At the bottom of a needle lift, one piece has to hold the ends of three upright members and join them to the sheet floor on which it lies flat. From the lead screw's axis, in mm: the screw ends in a 13 × 4 mm ball bearing at 0/0, which needs radial support only; an 8 mm guide rod with an M4 thread in its end stands at 0/30, its top screwed to the plate that carries the lead screw's motor; a post of 10 × 30 mm stands at 35/0 with M4 threads at 35/−5 and 35/5; and the 2 mm floor has 4.5 mm holes at 16/−17 and 18/25, reached from below. The carriage can land on a stop round the guide rod with 60 N, walls stand at x = −25 and 49, a turning part needs everything beyond y = −35, and 300 are made a year.

The three members stand upright side by side and the floor lies flat below, so a flat plate does the whole job. It is 57 × 65 mm of 6061-T6, cut by laser; the holes whose positions matter are then made in one jig, since they set how parallel screw and guide run.

Five millimetres of thickness hold the 4 mm bearing and give M4 threads enough depth for the floor's screws. The 60 N landing goes through the plate into the guide rod's screw, and up the rod to the motor's plate; the thin floor bears hardly any of it. On the 8.8 mm² of an M4 screw that is only 7 N/mm².

The bearing's seat is reamed to 13.02 mm. The outer ring slides in it, so the screw may grow or sit a little high without being squeezed. A chamfer on top leads the bearing in.

Guide rod and post are screwed on from below through countersunk holes, because the underside must lie flat. The two holes toward the floor are tapped right through.

The model, in CadQuery:

```python
"""Lift foot. x and y are the whole product's: the lead screw's axis, 0/0 in the brief, is at (-174, 33). The underside lies on z = 0."""

import cadquery as cq

SCREW_BEARING_SEAT = 13.02
ROD = (-174, -25)
LIFT_SCREW = (ROD[0], 33)
LIFT_GUIDE = (ROD[0], 63)
LIFT_FOOT_T = 5
POST = (-139, 33)
POST_SCREWS = [(POST[0], POST[1] + k * 5) for k in (-1, 1)]
LIFT_FOOT_SCREWS = [(-158, 16), (-156, 58)]
CLEARANCE = {3: 3.4, 4: 4.5, 5: 5.5, 6: 6.6}
LEAD_IN = 0.4

# Plate with rounded corners
piece = (
    cq.Workplane("XY", origin=(-188, 8, 0))
    .box(57, 65, LIFT_FOOT_T, centered=False)
    .edges("|Z")
    .fillet(5)
)

# Reamed bearing seat. Its mouth, where the mating part comes in, has a chamfer.
piece = (
    piece.faces(">Z")
    .workplane(origin=(0, 0, 0))
    .pushPoints([LIFT_SCREW])
    .cskHole(SCREW_BEARING_SEAT, round(SCREW_BEARING_SEAT + 2 * LEAD_IN, 1), 90)
)

# M4 threads, right through
piece = (
    piece.faces(">Z")
    .workplane(origin=(0, 0, 0))
    .pushPoints(LIFT_FOOT_SCREWS)
    .hole(4)
)

# M4 clearance holes, sunk from the underside; the YX plane looks down and takes (y, x)
piece = (
    piece.copyWorkplane(cq.Workplane("YX"))
    .pushPoints([(y, x) for x, y in POST_SCREWS + [LIFT_GUIDE]])
    .cskHole(CLEARANCE[4], 2.24 * 4, 90)
)

result = piece
```
